This cover closes a small servo's gear room and carries its output. Datum: base, middle of the footprint. It sits at z 15.2 on a 23.1×11.9 mm case, round a rim 20.94×9.74×0.5. At x −5.6 a 9.2 mm wheel turns up to z 24.15, under a 5.1 mm journal. Its 45° lug, radius 3.3 to 4.5, up to z 24.93, points to −x at centre and must stop 95° each way under 0.147 N m. A horn turns above 26.4. At x 0.1 a 1.0 mm pin ends at 25.4 and pushes sideways with 26 N; its 3.7 mm pinion ends at 24.23. Lower wheels up to 9.8 mm share both axes. Screws of 1.2 mm reach z 20.4 at (−10.2, 4.6) and 18.2 at (10.2, −4.6). The servo hangs on a panel at z 15.2 by 2 mm screws 28.2 apart. Yearly: 500,000.

Bearing, stops, pin socket and mounting all meet in this piece, so I mould it in one from ABS, parted at the seam with 1° of draft on its body. Side walls are about 1.05 mm, eased to 0.85 beside the wheels.

The journal runs in a 5.16 mm bore. A sleeve carries the bore down to 0.1 mm above the wheel, which makes the bearing 1.85 mm long, lead-in included, instead of one ceiling's thickness.

Two stops, each 30° wide, hang from the ceiling. The lug meets them over 0.63 × 1.2 mm. 0.147 N m at 3.9 mm is 38 N, so the ABS sees 50 MPa in compression, below its 65.

The pin enters its socket by 1.1 mm, of which 0.98 mm bears after the chamfers: 26 N over 1.0 × 0.98 mm is 27 MPa. Above its end 0.17 mm stays free for the pin's length tolerance.

Tabs 1.6 mm thick and 11 mm wide rest on the panel. The case screws form their threads in 0.95 mm pilots.

The part in FreeCAD (millimetres):

```python
"""Top cover."""

import FreeCAD as App
import Part
from FreeCAD import Vector
import math

CASE_L, CASE_W, CASE_R = 23.1, 11.9, 0.25
UPPER_SEAM = 15.2
ROOF = 21.8
EDGE = 0.12
DRAFT, TOP_DRAFT = 0.5, 1.0
WALL, TOP_WALL, ROOF_T = 1.0, 1.05, 1.1
ROOM_L, ROOM_W = CASE_L - 2 * WALL, CASE_W - 2 * WALL
ROOM_CORNER = 2.55  # the filled corners carry the screws
SCALLOP_D = 10.2  # the walls are eased round the gears
LEAD_IN, INSIDE_R = 0.3, 0.3
OUTPUT_X, PIN_X = -5.6, 0.1
TURRET_D, TURRET_TOP = 11.6, 26.1
TURRET_T, TURRET_R = 1.02, 0.2  # wall and ceiling, and the inside corner between them
TURRET_CEILING = TURRET_TOP - TURRET_T
BLOCK_W, BLOCK_END, BLOCK_TOP = 5.3, 2.9, 25.2
BLOCK_T = 0.9
BLOCK_CEILING = BLOCK_TOP - BLOCK_T
PIN_BOSS_D, PIN_BOSS_BLEND = 2.8, 0.4
SLOPE_X, SLOPE_ANGLE, SLOPE_BLEND = 4.7, 7.5, 15
RECESS_FROM, RECESS_L, RECESS_W, RECESS_R, RECESS_DEPTH = 0.5, 5.1, 9.4, 0.5, 0.18
MARK_AT, MARK_D, MARK_DEPTH, MARK_PIP_D = 2.1, 2.0, 0.2, 0.6
TAB_SPAN, TAB_W, TAB_T = 32.0, 11.0, 1.6
TAB_HOLE_D, TAB_PITCH = 2.0, 28.2  # for 2 mm mounting screws
PINION_POCKET_D = 3.95
SLEEVE_D = 6.4  # brings the output's bearing down to its teeth
STOP_ANGLE, STOP_ARC = 95, 30
DECK_TOP = UPPER_SEAM
RELIEF_H = {-1: 3.4, 1: 1.2}  # at the lead end and at the motor end
SCREW_L = 17
SCREW_INSET = 1.35
SCREW_X, SCREW_Y = CASE_L / 2 - SCREW_INSET, CASE_W / 2 - SCREW_INSET
SCREW_CORNERS, PEG_CORNERS = ((-1, 1), (1, -1)), ((-1, -1), (1, 1))
SCREW_HOLE_D, PILOT_D, PILOT_SPARE = 1.3, 0.95, 0.6
FACES = [0.7, 0.9, 1.85, 4.05]  # of the wheels
WHEEL_GAPS = [0.4, 0.35, 0.25]  # wider than end play and tilt together
FIRST_Z = DECK_TOP + 0.45
SECOND_Z = FIRST_Z + FACES[0] + WHEEL_GAPS[0]
THIRD_Z = SECOND_Z + FACES[1] + WHEEL_GAPS[1]
OUTPUT_Z = THIRD_Z + FACES[2] + WHEEL_GAPS[2]
PIN_D = 1.0
PIN_TOP = 25.4
PIN_END_ROOM = 0.17
COLLAR_D = 5.1
JOURNAL_PLAY, OUTPUT_LIFT = 0.06, 0.1  # in the sleeve, and under it
SLEEVE_Z = OUTPUT_Z + FACES[3] + OUTPUT_LIFT
LUG_ARC = 45


def taper(height, draft=DRAFT):
    """What the draft takes off one side over a height."""
    return height * math.tan(math.radians(draft))


def polar(radius, angle):
    return radius * math.cos(angle), radius * math.sin(angle)


def rounded_rectangle(length, width, radius, z):
    """A centred rectangle with round corners, as a wire at a height."""
    x, y = length / 2 - radius, width / 2 - radius
    up = Vector(0, 0, 1)
    return Part.Wire([
        Part.makeLine(Vector(-x, -y - radius, z), Vector(x, -y - radius, z)),
        Part.makeCircle(radius, Vector(x, -y, z), up, 270, 360),
        Part.makeLine(Vector(x + radius, -y, z), Vector(x + radius, y, z)),
        Part.makeCircle(radius, Vector(x, y, z), up, 0, 90),
        Part.makeLine(Vector(x, y + radius, z), Vector(-x, y + radius, z)),
        Part.makeCircle(radius, Vector(-x, y, z), up, 90, 180),
        Part.makeLine(Vector(-x - radius, y, z), Vector(-x - radius, -y, z)),
        Part.makeCircle(radius, Vector(-x, -y, z), up, 180, 270),
    ])


def drafted_block(length, width, radius, z, height, draft):
    """A block with round corners that narrows upward."""
    inset = taper(height, draft)
    return Part.makeLoft([
        rounded_rectangle(length, width, radius, z),
        rounded_rectangle(length - 2 * inset, width - 2 * inset, radius - inset, z + height),
    ], True, True)


def drafted_disc(x, z, radius, height, draft):
    """A round body about (x, 0) that narrows upward."""
    return Part.makeCone(radius, radius - taper(height, draft), height, Vector(x, 0, z))


def edges_at(shape, z):
    """The edges that lie at a height."""
    return [e for e in shape.Edges if abs(e.CenterOfMass.z - z) < 1e-4]


def nearest_edge(shape, point):
    vertex = Part.Vertex(point)
    return min(shape.Edges, key=lambda e: e.distToShape(vertex)[0])


def room_outline(z, inset=0.0):
    """The inside of the case, with its four filled corners."""
    x, y = ROOM_L / 2 - inset, ROOM_W / 2 - inset
    c = ROOM_CORNER - inset * (2 - 2**0.5)
    points = [(-x + c, -y), (x - c, -y), (x, -y + c), (x, y - c),
              (x - c, y), (-x + c, y), (-x, y - c), (-x, -y + c)]
    points.append(points[0])
    return Part.makePolygon([Vector(px, py, z) for px, py in points])


def sector(z, x, inner, outer, middle, arc):
    """Part of a ring about (x, 0)."""
    ends = [math.radians(middle + k * arc / 2) for k in (-1, 0, 1)]
    a, b = [[Vector(x, 0, z) + Vector(*polar(radius, angle)) for angle in ends] for radius in (inner, outer)]
    return Part.Face(Part.Wire([
        Part.Arc(a[0], a[1], a[2]).toShape(),
        Part.makeLine(a[2], b[2]),
        Part.Arc(b[2], b[1], b[0]).toShape(),
        Part.makeLine(b[0], a[0]),
    ]))


def roof_slope(drop=0.0):
    """The plane on which the roof falls toward the motor end."""
    return App.Placement(Vector(SLOPE_X, 0, ROOF - drop), App.Rotation(Vector(0, 1, 0), SLOPE_ANGLE))


def above_slope(drop=0.0):
    """All that the sloping roof cuts away."""
    block = Part.makeBox(40, 40, 10, Vector(-20, -20, 0))
    return block.transformed(roof_slope(drop).toMatrix())


def top_room():
    """The gear room inside the top cover, with the holes that open from it."""
    inset = TOP_WALL - WALL
    height = ROOF - ROOF_T - UPPER_SEAM
    room = Part.makeLoft([
        room_outline(UPPER_SEAM, inset),
        room_outline(UPPER_SEAM + height, inset + taper(height, TOP_DRAFT)),
    ], True, True)
    room = room.cut(above_slope(ROOF_T))
    room = room.makeFillet(INSIDE_R, [
        e for e in room.Edges
        if e.BoundBox.ZMax > UPPER_SEAM + EDGE
        and abs(e.CenterOfMass.x - SLOPE_X) + abs(e.CenterOfMass.y) > ROOF_T])
    room = room.fuse(drafted_disc(PIN_X, UPPER_SEAM, SCALLOP_D / 2, OUTPUT_Z - UPPER_SEAM, TOP_DRAFT))
    room = room.fuse(drafted_disc(OUTPUT_X, UPPER_SEAM, SCALLOP_D / 2, THIRD_Z - UPPER_SEAM, TOP_DRAFT))
    turret = drafted_disc(OUTPUT_X, THIRD_Z, TURRET_D / 2 - TURRET_T + taper(ROOF - THIRD_Z),
                          TURRET_CEILING - THIRD_Z, DRAFT)
    turret = turret.makeFillet(TURRET_R, edges_at(turret, TURRET_CEILING))
    room = room.fuse(turret).removeSplitter()

    # Sleeve of the output's bearing, two stops for its lug, and the boss round the pin's socket
    room = room.cut(Part.makeCylinder(SLEEVE_D / 2, TURRET_CEILING - SLEEVE_Z, Vector(OUTPUT_X, 0, SLEEVE_Z)))
    for side in (-1, 1):
        middle = side * (180 - STOP_ANGLE - LUG_ARC / 2 - STOP_ARC / 2)
        stop = sector(BLOCK_CEILING, OUTPUT_X, COLLAR_D / 2, TURRET_D / 2, middle, STOP_ARC)
        room = room.cut(stop.extrude(Vector(0, 0, TURRET_CEILING - BLOCK_CEILING)))
    room = room.cut(Part.makeCylinder(PIN_BOSS_D / 2, TURRET_TOP - BLOCK_CEILING, Vector(PIN_X, 0, BLOCK_CEILING)))
    pocket_h = BLOCK_CEILING - (ROOF - ROOF_T)
    room = room.fuse(drafted_disc(PIN_X, ROOF - ROOF_T, PINION_POCKET_D / 2 + taper(pocket_h), pocket_h, DRAFT))

    # Plain bearing of the output, with a lead-in from below
    at = Vector(OUTPUT_X, 0, SLEEVE_Z)
    bearing_r = (COLLAR_D + JOURNAL_PLAY) / 2
    bearing = Part.makeCylinder(bearing_r, TURRET_TOP - SLEEVE_Z, at)
    room = room.fuse(bearing.fuse(Part.makeCone(bearing_r + EDGE, bearing_r, EDGE, at)))

    # Socket of the gear pin
    at = Vector(PIN_X, 0, BLOCK_CEILING)
    socket = Part.makeCylinder(PIN_D / 2, PIN_TOP + PIN_END_ROOM - BLOCK_CEILING, at)
    room = room.fuse(socket.fuse(Part.makeCone(PIN_D / 2 + EDGE, PIN_D / 2, EDGE / 2, at)))

    # Screw pilots on one diagonal; the same holes on the other only core out their corners
    for sx, sy in SCREW_CORNERS + PEG_CORNERS:
        at = Vector(sx * SCREW_X, sy * SCREW_Y, UPPER_SEAM)
        pilot = Part.makeCylinder(PILOT_D / 2, RELIEF_H[sx] + SCREW_L + PILOT_SPARE - UPPER_SEAM, at)
        room = room.fuse(pilot.fuse(Part.makeCone(SCREW_HOLE_D / 2, PILOT_D / 2, LEAD_IN, at)))
    return room.removeSplitter()


def top_skin():
    """The outside of the top cover."""
    # Body, with the roof falling toward the motor end
    cover = drafted_block(CASE_L, CASE_W, CASE_R, UPPER_SEAM, ROOF - UPPER_SEAM, TOP_DRAFT)
    cover = cover.cut(above_slope())
    cover = cover.makeFillet(SLOPE_BLEND, [nearest_edge(cover, Vector(SLOPE_X, 0, ROOF))])
    cover = cover.makeFillet(EDGE, [
        e for e in cover.Edges
        if e.BoundBox.ZMin > UPPER_SEAM + EDGE
        and abs(e.CenterOfMass.x - SLOPE_X) + abs(e.CenterOfMass.y) > CASE_W / 4])

    # Mounting tabs
    tabs = drafted_block(TAB_SPAN, TAB_W, CASE_R, UPPER_SEAM, TAB_T, TOP_DRAFT)
    tabs = tabs.makeFillet(EDGE, edges_at(tabs, UPPER_SEAM + TAB_T))
    cover = cover.fuse(tabs).removeSplitter()
    for side in (-1, 1):
        x = side * TAB_PITCH / 2
        hole = Part.makeCylinder(TAB_HOLE_D / 2, TAB_T + 2, Vector(x, 0, UPPER_SEAM - 1))
        sink = Part.makeCone(TAB_HOLE_D / 2, TAB_HOLE_D / 2 + EDGE, EDGE, Vector(x, 0, UPPER_SEAM + TAB_T - EDGE))
        cover = cover.cut(hole).cut(sink)

    # Block over the last pinion
    block = drafted_block(BLOCK_END - OUTPUT_X, BLOCK_W, CASE_R, ROOF, BLOCK_TOP - ROOF, DRAFT)
    block = block.makeFillet(EDGE, edges_at(block, BLOCK_TOP))
    block.translate(Vector((BLOCK_END + OUTPUT_X) / 2, 0, 0))
    cover = cover.fuse(block).removeSplitter()

    # Turret, and the boss over the gear pin
    turret = drafted_disc(OUTPUT_X, ROOF - EDGE, TURRET_D / 2, TURRET_TOP - ROOF + EDGE, DRAFT)
    boss = Part.makeCylinder(PIN_BOSS_D / 2, TURRET_TOP - BLOCK_CEILING, Vector(PIN_X, 0, BLOCK_CEILING))
    turret = turret.fuse(boss).removeSplitter()
    turret = turret.makeFillet(PIN_BOSS_BLEND, [
        nearest_edge(turret, Vector(PIN_X, side * PIN_BOSS_D / 2, BLOCK_TOP)) for side in (-1, 1)])
    turret = turret.makeFillet(EDGE, edges_at(turret, TURRET_TOP))
    cover = cover.fuse(turret).removeSplitter()

    # Recess and round mark in the sloping roof
    inset = taper(RECESS_DEPTH, 30)
    recess = Part.makeLoft([
        rounded_rectangle(RECESS_L - 2 * inset, RECESS_W - 2 * inset, RECESS_R - inset, -RECESS_DEPTH),
        rounded_rectangle(RECESS_L, RECESS_W, RECESS_R, 0),
    ], True, True)
    recess.translate(Vector(RECESS_FROM + RECESS_L / 2, 0, 0))
    at = Vector(MARK_AT, 0, -RECESS_DEPTH - MARK_DEPTH)
    mark = Part.makeCone(MARK_D / 2 - MARK_DEPTH / 2, MARK_D / 2, MARK_DEPTH, at)
    pip = Part.makeCone(MARK_PIP_D / 2, MARK_PIP_D / 2 - MARK_DEPTH / 2, MARK_DEPTH, at)
    for tool in (recess, mark.cut(pip)):
        cover = cover.cut(tool.transformed(roof_slope().toMatrix()))
    return cover.removeSplitter()


cover = top_skin().cut(top_room()).removeSplitter()

result = cover
Part.show(result)
```
